A 26.3 kg spraying drone stands on four of these, splayed 19 degrees outward. The lower end rests on a seat in a fitting on the skid, and that seat is the datum. The upper seat, in a socket under the body, is 409.5 mm further up. Both fittings have 18.1 mm bores, and the upper one grips the last 32 mm. M3 cross bolts pass 15 and 389.5 mm up, both parallel to the skid.

A clamp that carries the liquid tank grips the leg 257.5 mm up and is positioned along it at assembly. At the worst normal landing the ground pushes straight up with 300 N at the skid, 13 mm below the datum. Mud, chemicals and knocks are routine. We need 4,000 a year.

Splay turns the landing load into bending. From the socket's mouth to the skid is about 390 mm along the leg, or 127 mm sideways, so 300 N gives 38 N m.

An 18 x 1.5 mm tube fits the bores with 0.1 mm of play and has a section modulus of 296 mm³, which makes 129 MPa. In 7075-T6, with a yield of about 500 MPa, that leaves a factor of nearly four for landings that go wrong.

The 3.2 mm bolt holes run parallel to the skid. That puts them at the neutral axis of the splay bending, where they cost little strength. The outside stays plain over its whole length, so the tank's clamp can slide to its place. The tube is sawn to length, drilled in a jig and anodised.

CAD program (build123d, mm):

```python
"""Leg."""

import math
from build123d import *

ARM_Z = 440
PLATE_T = 2
ROOT_H = 32
LEG_SPLAY = 19
LEG_D = 18
LEG_WALL = 1.5
FOOT_SLEEVE_D = 30
LEG_SEAT = 8
LEG_BOLT = 28
TEE_SEAT = 13
TEE_BOLT = 28
Y = Vector(0, 1, 0)
UP = (Align.CENTER, Align.CENTER, Align.MIN)
COARSE = {3: 0.5, 4: 0.7, 5: 0.8}


def cos(degrees):
    return math.cos(math.radians(degrees))


FLOOR_Z = -ROOT_H / 2
BELLY_Z = FLOOR_Z - PLATE_T
LEG_SPAN = (ARM_Z + BELLY_Z - FOOT_SLEEVE_D / 2) / cos(LEG_SPLAY)
LEG_L = LEG_SPAN - LEG_SEAT - TEE_SEAT


def hole(at, along, d, depth, tap=False, sink=0):
    return {"at": Vector(at), "along": Vector(along), "d": d, "depth": depth, "tap": tap, "sink": sink}


def drill(*holes):
    """Cuts holes in the piece being built. The core hole of a thread runs two pitches deeper."""
    for h in holes:
        with Locations(Plane(h["at"], z_dir=h["along"])):
            Cylinder(h["d"] / 2, h["depth"], align=UP, mode=Mode.SUBTRACT)
            if h["tap"]:
                Cylinder((h["d"] - COARSE[h["d"]]) / 2, h["depth"] + 2 * COARSE[h["d"]], align=UP, mode=Mode.SUBTRACT)
            if h["sink"]:
                Cone(h["sink"] / 2, h["d"] / 2 - 0.5, (h["sink"] - h["d"]) / 2 + 0.5, align=UP, mode=Mode.SUBTRACT)


LEG_HOLES = [hole((0, -LEG_D / 2, z), Y, 3.2, LEG_D + 1) for z in (TEE_BOLT - TEE_SEAT, LEG_L + LEG_SEAT - LEG_BOLT)]
d = LEG_D
wall = LEG_WALL
length = LEG_L
holes = LEG_HOLES

with BuildPart() as tube:
    with BuildSketch():
        Circle(d / 2)
        Circle(d / 2 - wall, mode=Mode.SUBTRACT)
    extrude(amount=length)
    drill(*holes)

result = tube.part
```
